- Presses on a bevel gear in a slip clutch and must turn with the axle, so that the slipping gear cannot drag the clutch's nut round.
- Axle: 14.97 mm journal with one flat, 6.5 mm from the centre. The part must slide along it freely.
- Gear: hardened, ground face from 17 to 20.2 mm diameter on one side.
- Disc spring: 22.5 mm outside and 15.2 mm inside. On the other side it pushes with 620 N at its outer edge.
- Torque through this part: 0.6 N m, half of what the clutch carries.
- Runs in grease and slips only now and then.
- 200 a year are needed.

This is a flat disc with a D-shaped hole, so it is laser cut from phosphor bronze sheet. That needs no tooling and makes the hole's flat in the same cut. The sheet is 2 mm, the nearest stock size. Lapping both faces then takes off the burrs and brings the plate to 1.9 mm. Bronze suits the hardened gear in grease.

The outside is 22.5 mm, to carry the whole edge of the spring. The gear's face ends at 20.2 mm, so the spring pushes about 1 mm outside the area that supports the plate. A thin plate would dish there and bear on a narrow ring. A thickness of 1.9 mm resists that, and running the clutch in evens out the rest.

The hole is 15.2 mm with its flat 6.6 mm from the centre. That leaves 0.1 mm of play all round, so the plate follows the spring as the faces wear. The flat takes the 0.6 N m and keeps rotation away from the nut.

CAD program (build123d, mm):

```python
"""Clutch plate. Slides on the axle's flat."""

from build123d import *

CLUTCH_D = 15
CLUTCH_FLAT = 6.5
PLATE_D, PLATE, PLATE_PLAY = 22.5, 1.9, 0.1


def plate_hole():
    with BuildSketch() as hole:
        Circle(CLUTCH_D / 2 + PLATE_PLAY)
        with Locations((CLUTCH_FLAT + PLATE_PLAY, 0)):
            Rectangle(CLUTCH_D, CLUTCH_D, align=(Align.MIN, Align.CENTER), mode=Mode.SUBTRACT)
    return hole.sketch


with BuildPart() as plate:
    with BuildSketch():
        Circle(PLATE_D / 2)
        add(plate_hole(), mode=Mode.SUBTRACT)
    extrude(amount=PLATE)

result = plate.part
```
